- Carries two sensors at the front of a delivery robot: a scanner on top and a depth camera below it.
- Datum: the floor plate's top, under the scanner's axis; x rearward, z up.
- Scanner: base 56 x 56 mm, four M3 threads in its underside on a 44 mm square. It must stand at z 36 to look through its slot. Mass 235 g.
- Camera: 22 x 76 x 25 mm, 70 g, looking forward. Two M3 threads in its top, 50 mm apart across the robot, at x -37. Its lens must be at z 21.5, behind a window whose inner face is at x -53.5.
- The floor plate offers M5 threads at x -28 and 20, y ±63.
- At the rear, stay in front of x 50.
- The castors shake it; neither sensor may lose its aim. 300 are needed a year.

Both heights can come from one sheet. The scanner needs a face at z 36. The camera, with its lens 12.5 mm below its top, needs a face at z 34. A 2 mm top plate gives both, with the scanner on it and the camera hanging under it.

The part is therefore a hat of 2 mm sheet steel, laser-cut and folded. It is 96 mm wide inside, so the 76 mm camera has 10 mm at each side. The legs stand on feet with four holes for the M5 threads. These are 6.5 mm, because the pattern spans four folds; the sensors' holes lie in one flat face and are 3.4 mm.

Lengthwise it runs from x -48, flush with the camera's front, to x 32, just behind the scanner's base. Front and rear stay open for lenses and plugs. Powder coating protects it.

CAD program (CadQuery, mm):

```python
"""Lidar bracket. Origin under the lidar's axis; the depth camera hangs under its front edge."""

import cadquery as cq

BRACKET_T = 2
LIDAR_PITCH = 44
STAND_H, STAND_HALF, STAND_X, STAND_HOLES = 36, 50, (-48, 32), [(x, y) for x in (-28, 20) for y in (-63, 63)]
DEPTH_X = -37
DEPTH_PITCH = 50
CLEAR = {3: 3.4, 4: 4.5, 5: 5.5, 6: 6.6}
WIDE = {4: 5, 5: 6.5, 6: 7.5}  # where the pattern spans welds or folds
SIDES = (-1, 1)


def hat(inside, height, reach, length):
    """A hat bracket that stands on z = 0, across y; inside and height are its inner sizes."""
    outside, top = inside + BRACKET_T, height + BRACKET_T
    half = [(inside, height), (inside, 0), (reach, 0), (reach, BRACKET_T), (outside, BRACKET_T), (outside, top)]
    inner = [(inside, height), (outside, BRACKET_T)]
    outer = [(inside, 0), (outside, top)]

    def along(bends):
        return lambda e: any(abs(abs(e.Center().y) - y) < 1e-3 and abs(e.Center().z - z) < 1e-3 for y, z in bends)

    return (
        cq.Workplane("YZ")
        .polyline(half + [(-y, z) for y, z in reversed(half)])
        .close()
        .extrude(length)
        .edges("|X")
        .filter(along(inner))
        .fillet(BRACKET_T)
        .edges("|X")
        .filter(along(outer))
        .fillet(2 * BRACKET_T)
    )


bracket = hat(STAND_HALF - BRACKET_T, STAND_H - BRACKET_T, STAND_HOLES[-1][1] + 10, STAND_X[1] - STAND_X[0])
bracket = (
    bracket.translate((STAND_X[0], 0, 0))
    .copyWorkplane(cq.Workplane("XY", origin=(0, 0, STAND_H)))
    .pushPoints(STAND_HOLES)
    .hole(WIDE[5])
    .rarray(LIDAR_PITCH, LIDAR_PITCH, 2, 2)
    .hole(CLEAR[3])
    .pushPoints([(DEPTH_X, i * DEPTH_PITCH / 2) for i in SIDES])
    .hole(CLEAR[3])
)

result = bracket
```
